Two push rods, one on each side of a robot's foot, tilt it at the ankle. This shaft joins both rods to the heel.

Measured from the middle of the foot:
- The heel offers a boss of aluminium 7075, 22 mm wide and 23 mm across, which can be bored to suit. The shaft must not move in it.
- Each rod ends in a ball 15 mm wide with an 8 mm bore, centred 45.5 mm out. The ball must be clamped against the shaft.
- Each rod pushes or pulls with up to 1.9 kN across the shaft, both the same way or opposed, and reverses at every step.
- Rods are taken off for service.

Needed: 60 a year, for dry rooms.

The balls' inner faces lie 45.5 − 7.5 = 38 mm from the middle, so the shaft is 76 mm long and its end faces are the seats that the balls are clamped on.

The worst bending is where the shaft leaves the boss: 1.9 kN × 34.5 mm = 66 N m. At 14 mm diameter that is about 240 MPa, reversing, and the edge of the press fit weakens a steel there, a hard one more than a soft one. I give it to 42CrMo4, quenched and tempered to at least 1100 MPa. That bears about 550 MPa reversing as plain bar, but only 550 / 2.7 = 200 MPa here, and would crack. So the finished shaft must also be nitrided, with its threads stopped off: at such an edge this adds at least half, which makes 300 MPa, a quarter over the load. Annealed bar, at about 700 MPa, would bear only 350 / 2.3 = 150 MPa here, or 230 MPa nitrided, and crack. The 14 mm also leave 3 mm of wall round an M8 thread in each end, and 4.5 mm of boss round the shaft.

The threads are 12 mm deep. A screw through the ball engages 10 mm, and the rod comes off without disturbing the shaft.

It is cut from ground h6 bar, so the outside needs no turning and presses straight into the heel. The heel is reamed to between 13.95 and 13.96 mm for it. With the up to 0.01 mm that the shaft grows in nitriding, this gives 0.03 to 0.06 mm of interference; a 14 H7 bore would leave the shaft loose. The lathe only faces, chamfers, drills and taps the two ends. There is no shoulder, so it can go in from either side.

CAD program (CadQuery, mm):

```python
"""Heel shaft. From ground bar, h6."""

import cadquery as cq

LEAD_IN = 0.5
PITCH = {2: 0.4, 2.5: 0.45, 3: 0.5, 4: 0.7, 5: 0.8, 6: 1, 8: 1.25, 10: 1}  # M10 is fine
ANKLE_OUT = 6  # flange face under the mounting face
HEEL_D = 14
SHIN_SEAT_X = 22
ANKLE_CRANK_T = 9
BALL_W = 15
BALL_WASHER = (8.1, 14, 1)  # hardened, between ball and crank
ROD_D = 8
BALL_X = SHIN_SEAT_X + ANKLE_OUT + ANKLE_CRANK_T + BALL_WASHER[2] + BALL_W / 2

HEEL_THREAD = 12

end = BALL_X - BALL_W / 2
shaft = (
    cq.Workplane("XY")
    .circle(HEEL_D / 2)
    .extrude(end, both=True)
    .faces("|Z")
    .edges()
    .chamfer(LEAD_IN)
)
for face in (">Z", "<Z"):
    shaft = (
        shaft.faces(face)
        .workplane()
        .cboreHole(ROD_D - PITCH[ROD_D], ROD_D, HEEL_THREAD, depth=HEEL_THREAD + 3 * PITCH[ROD_D])
    )

result = shaft
```
